Uplift is short at the flooded ends of an underwater vehicle, and there is unused room at each side of its cable plugs. Fill it with a float. Datum: the hull's axis; x outward, z up.

- Each float lifts at least 0.2 kg in the sea, at depths to 300 m (3 MPa).
- Length available along the hull: 45 mm, between a bulkhead's rim and a frame ring.
- A fairing slides over it with an inside radius of 128.2 mm.
- Two posts, 12 mm across, run along the hull at x 91, z ±52. The float is threaded over them before the ring goes on.
- Plugs 19 mm across stand at x 62, z ±40. Their sleeves are turned by hand from above and below, so keep 5 mm clear of them.
- Four in each vehicle, 120 a year.

The float is a segment of a disc, because it has a round fairing outside and straight finger room inside. I rout it from rigid closed-cell foam of 250 kg/m³, in a grade for 500 m. Flat blocks with through holes need no mould.

The outer radius is 127 mm, which leaves 1.2 mm for the fairing to slide past. The flat inner side lies at x 78, so the plugs have 6.5 mm beside them. At 44.8 mm thick the block drops between rim and ring with 0.2 mm of play, and the ring keeps it there without glue or screws.

Its volume is about 0.296 litres: 0.296 x (1.025 - 0.25) = 0.23 kg of lift. The two post holes are 12.4 mm, and the thinnest foam beside them is 6.8 mm, toward the flat side.

The model, in FreeCAD:

```python
"""Bulkhead cheek. It is drawn lying flat: y here is the brief's z, and z runs along the hull, away from the bulkhead's rim."""

import math
import FreeCAD as App
import Part
from FreeCAD import Vector

POST_D = 12
POSTS = [(sx * 91, sz * 52) for sx in (-1, 1) for sz in (-1, 1)]
FLOAT_T = 45
FLOAT_PLAY = 0.2
FLOAT_R = 127
PLUG_CHEEK_X = 78

FLOAT_H = FLOAT_T - FLOAT_PLAY
ROD_HOLE_D = POST_D + 0.4


def float_cheek(r, inner_x, hole_d=ROD_HOLE_D):
    """A segment of a disc, with holes for the posts. The lanes round the plugs end at x 74, and cut only a float that reaches further in than that; this one does not."""
    half_chord = math.sqrt(r**2 - inner_x**2)
    low = Vector(inner_x, -half_chord, 0)
    high = Vector(inner_x, half_chord, 0)
    arc = Part.Arc(low, Vector(r, 0, 0), high).toShape()
    chord = Part.LineSegment(high, low).toShape()
    cheek = Part.Face(Part.Wire([arc, chord])).extrude(Vector(0, 0, FLOAT_H))
    holes = [Part.makeCylinder(hole_d / 2, FLOAT_H + 2, Vector(x, z, -1)) for x, z in POSTS]
    return cheek.cut(holes)


result = float_cheek(FLOAT_R, PLUG_CHEEK_X)
Part.show(result)
```
